Two pairs of insulating clamps hold the copper bars of a 400 V, 1250 A switch, one pair behind the other. Earthed M8 steel rods run through both pairs. This part sits on a rod between the pairs and keeps them apart.

The clamp faces that it touches are 73 mm apart and 25 mm high, with 9 mm holes for the rod. Measured from the rod's axis, the edges of the live bars pass 20 mm away to either side, just beyond the ends of this part.

The rod is tightened to about 10 kN, and that pressure must not fade over the years, since the clamps also resist fault forces. The bars can run at about 100 °C. Three per panel, 600 a year.

The part must insulate and carry steady pressure while hot. A metal tube would bring earthed metal nearer to the bars, and a thermoplastic would creep at 100 °C and let the rod go slack. Filament-wound glass-fibre tube does neither, and is simply sawn to 73 mm.

The outside is 20 mm. It sits fully on the 25 mm clamp face, with 2.5 mm to spare above and below, and leaves 10 mm of air sideways to the edges of the live bars. The 9 mm bore matches the clamps' holes and slips over the M8 rod.

The ring has π/4 × (20² − 9²) = 250 mm², so 10 kN presses it with 40 MPa. That is modest for this material along its length.

Square, clean ends matter most, since a crooked cut would load one edge.

CAD program (CadQuery, mm):

```python
"""Long spacer."""

import cadquery as cq

DECK_PITCH = 90
BAR_T = 10
SLEEVE_T = 0.5
CLAMP = (496, 25, 18)
CLAMP_NOTCH = 5
CLAMP_OUT = CLAMP[2] + BAR_T / 2 + SLEEVE_T - CLAMP_NOTCH  # from the bar's middle to the clamp's back
TUBE_D = 20
CLEAR = {3: 3.4, 4: 4.5, 5: 5.5, 6: 6.6, 8: 9, 10: 11, 12: 13.5}

outer = TUBE_D
inner = CLEAR[8]
length = DECK_PITCH + 2 * (BAR_T - CLAMP_OUT)

result = cq.Workplane("XY").circle(outer / 2).circle(inner / 2).extrude(length)
```
